A drone's outer-rotor motor needs a fixed core that holds its windings and its shaft bearings on one axis. All heights are from the flat mounting face under the core.

- Stator: 100 mm bore, 25 mm long, bonded on, lower face at 28 mm. Its windings start at a radius of 53 mm.
- Two bearings, 17 x 35 x 10 mm: one from −2 to 8 mm, one from 40 to 50 mm, with a loose spacer between their outer rings. The lower one also enters a recess in the mount and centres the core there.
- The rotor's lift, 530 N, pushes both outer rings upward.
- Peak torque 35 N m.
- Four M5 threads in the mount at (±18, ±31) mm from the axis, reached from above with the stator in place.
- The air gap is only 0.6 mm, so the seats must run true.
- Yearly need: 4,000.

True running decides the process. I turn the part from 6061-T6, with foot, neck and bearing bore in one chucking and the stator's seat in a second.

One bore of 34.98 mm takes both bearings with a light press. It ends in a 3 mm lip above the upper ring, and the 530 N of lift goes into this lip without any clip or glue.

The foot is 84 mm wide and 6 mm thick. Its four screws lie at a radius of 36 mm, so 35 N m puts about 240 N on each. A 46 mm neck rises from it with a wall of 5.5 mm.

The stator slides over a 99.9 mm seat, which leaves 0.05 mm a side for the bond, and rests on a 104 mm flange that stays inside the windings.

Between hub and rim the metal does little, so six windows are milled through, with 5 mm spokes between them. Four of them lie straight above the screws and let the key through.

The part in build123d (millimetres):

```python
"""Stator carrier. Its mounting face lies at z = 34, so each z here is 34 more than the height over that face."""

import math
from build123d import *

CLEAR = {2.5: 2.9, 3: 3.4, 4: 4.5, 5: 5.5, 6: 6.6, 8: 9}
LEAD_IN = 0.4
TIGHT = 0.02
MOUNT_TOP = 34
BEARING, BEARING_RINGS, BEARING_Z = (17, 35, 10), (22.8, 28.6), (32, 74)  # 6003
STATOR_BORE = 100
STATOR_Z = (62, 87)
CARRIER_FOOT, CARRIER_NECK, CARRIER_SCREW_R, CARRIER_WINDOW = (84, 6), 46, 36, (23.5, 46.5)
BOND = 0.05


def polar(r, angle, about=(0, 0)):
    return about[0] + r * math.cos(math.radians(angle)), about[1] + r * math.sin(math.radians(angle))


def corner(before, at, after, r):
    """Where an arc of radius r leaves the line into a corner, its middle, and where it joins the line out of it."""
    a, b = (before - at).normalized(), (after - at).normalized()
    half = math.radians(a.get_angle(b)) / 2
    return at + a * (r / math.tan(half)), at + (a + b).normalized() * (r / math.sin(half) - r), at + b * (r / math.tan(half))


def rounded(points, closed=True):
    """A wire through corners (x, y) or (x, y, radius)."""
    spots = [Vector(p[0], p[1]) for p in points]
    turns = [corner(spots[k - 1], spots[k], spots[(k + 1) % len(spots)], p[2]) if len(p) > 2 else (spots[k],) for k, p in enumerate(points)]
    edges = []
    for k, turn in enumerate(turns):
        if len(turn) > 1:
            edges.append(Edge.make_three_point_arc(*turn))
        if (closed or k + 1 < len(turns)) and (turns[(k + 1) % len(turns)][0] - turn[-1]).length > 1e-6:
            edges.append(Edge.make_line(turn[-1], turns[(k + 1) % len(turns)][0]))
    return Wire(edges)


def slope(angle):
    return math.tan(math.radians(angle))


def turned(points, mode=Mode.ADD):
    """Revolves an outline of (radius, z) about z."""
    return revolve(Plane.XZ * Face(rounded(points)), Axis.Z, mode=mode)


def holes(places, d, depth, lead=0.0, point=0):
    """Holes that go down from each place, with a lead-in, and with the drill's point if they are blind."""
    tip = d / 2 / slope(point / 2) if point else 0
    mouth = [(d / 2 + lead, 0), (d / 2, -lead)] if lead else [(d / 2, 0)]
    hole = Solid.revolve(Plane.XZ * Face(rounded([(0, 0), *mouth, (d / 2, -depth), (0, -depth - tip)])), 360, Axis.Z)
    return add([place * hole for place in places], mode=Mode.SUBTRACT)


CARRIER_SCREWS = [polar(CARRIER_SCREW_R, a) for a in (60, 120, 240, 300)]
CARRIER_TOP, CARRIER_BORE = BEARING_Z[1] + BEARING[2], BEARING[1] - TIGHT  # N7
CARRIER = [(BEARING[1] / 2 + LEAD_IN, MOUNT_TOP), (CARRIER_FOOT[0] / 2, MOUNT_TOP), (CARRIER_FOOT[0] / 2, MOUNT_TOP + CARRIER_FOOT[1]), (CARRIER_NECK / 2, MOUNT_TOP + CARRIER_FOOT[1]),
           (CARRIER_NECK / 2, STATOR_Z[0] - 3), (STATOR_BORE / 2 + 2, STATOR_Z[0] - 3), (STATOR_BORE / 2 + 2, STATOR_Z[0]), (STATOR_BORE / 2 - BOND, STATOR_Z[0]), (STATOR_BORE / 2 - BOND, STATOR_Z[1] - 1),
           (STATOR_BORE / 2 - 0.5, STATOR_Z[1]), (BEARING_RINGS[1] / 2 + 1, STATOR_Z[1]), (BEARING_RINGS[1] / 2 + 1, CARRIER_TOP), (CARRIER_BORE / 2, CARRIER_TOP), (CARRIER_BORE / 2, MOUNT_TOP + LEAD_IN)]

inner, outer = CARRIER_WINDOW
with BuildPart() as carrier:
    turned(CARRIER)
    with BuildSketch(Plane.XY.offset(STATOR_Z[0] - 3)) as windows:
        Circle(outer)
        Circle(inner, mode=Mode.SUBTRACT)
        with PolarLocations(0, 3, 30, 180):
            Rectangle(2 * STATOR_BORE, 5, mode=Mode.SUBTRACT)
        fillet(windows.vertices(), 5.5)
    extrude(amount=STATOR_Z[1] - STATOR_Z[0] + 3, mode=Mode.SUBTRACT)
    holes([Pos(*p, MOUNT_TOP + CARRIER_FOOT[1]) for p in CARRIER_SCREWS], CLEAR[5], CARRIER_FOOT[1])

result = carrier.part
```
